- Gives a rigger's M16 eye bolt something to hold in the top of each of a cabinet's four corner posts.
- The post is a stainless square tube with 2 mm walls. Its bore is 36 × 36 mm with 2 mm corner radii, and is hollow below.
- The plug's top must be flush with the post's end, because a 1.5 mm roof sheet lies on it. The sheet has an 18 mm hole on the post's axis.
- The cabinet weighs up to 1,000 kg without drums. On a stiff frame two diagonal corners may take it all, so count on 4.9 kN upward at each.
- It stays in place for the cabinet's life, in a cleanroom with some solvent vapour.
- 160 are needed a year.

A 2 mm tube wall can't hold an eye bolt, so the post's end gets a thick threaded block. It is cut by laser from 20 mm 304 plate and tapped M16 right through. A laser's cut through plate this thick can lean by 0.3 mm, so the sides are ground to size. 304 welds to the stainless post.

At 35.7 mm square with 2 mm corners it follows the bore with 0.15 mm to spare on each side. Once any weld bead inside the tube's end is filed off, it drops in by hand, centres the thread under the roof's hole, and leaves a gap small enough to weld over.

The thickness gives ten turns of M16 × 2. As the thread is open below, a longer shank simply runs on into the hollow post, and the eye can still seat.

The weld round the top edge is 139 mm long. With a 2 mm throat, 4,900 N / 278 mm² is 18 MPa.

A square top edge would leave no room for that throat: a bead laid over the gap would lift the roof sheet, or be lost when it is ground flush. So the top edge has a 3 mm × 45° bevel all round, milled in four straight cuts. Filled and ground flush, that gives a throat of 3 mm along the sides, the depth of the bevel; if the lowest 1 mm isn't fused, the 2 mm counted above are still there. In the middle of each rounded corner the bevel is only 2.4 mm deep, but that takes just 1% off the weld's area, and the stress is still 18 MPa.

The part in FreeCAD (millimetres):

```python
"""Lifting plug. Welded into the top of a corner post; takes an M16 eye bolt while the cabinet is rigged."""

import FreeCAD as App
import Part
from FreeCAD import Vector

TUBE = 40
TUBE_WALL = 2
TUBE_R = 4
SEAM = 0.15  # gap between the plug and the tube's wall, on each side
LIFTING_PLUG_T = 20
BEVEL = 3  # round the top edge, filled by the weld and ground flush

side = TUBE - 2 * TUBE_WALL - 2 * SEAM
plug = Part.makeBox(side, side, LIFTING_PLUG_T, Vector(-side / 2, -side / 2, -LIFTING_PLUG_T))
corners = [e for e in plug.Edges if e.BoundBox.ZLength > LIFTING_PLUG_T / 2]
top_edges = [e for e in plug.Edges if e.BoundBox.ZMin > -LIFTING_PLUG_T / 2]
bevelled = plug.makeChamfer(BEVEL, top_edges)  # four straight cuts, wider than the corners' radius
plug = plug.makeFillet(TUBE_R - TUBE_WALL, corners).common(bevelled)

hole = Part.makeCylinder(16 / 2, LIFTING_PLUG_T + 2, Vector(0, 0, -LIFTING_PLUG_T - 1))

result = plug.cut(hole)
Part.show(result)
```
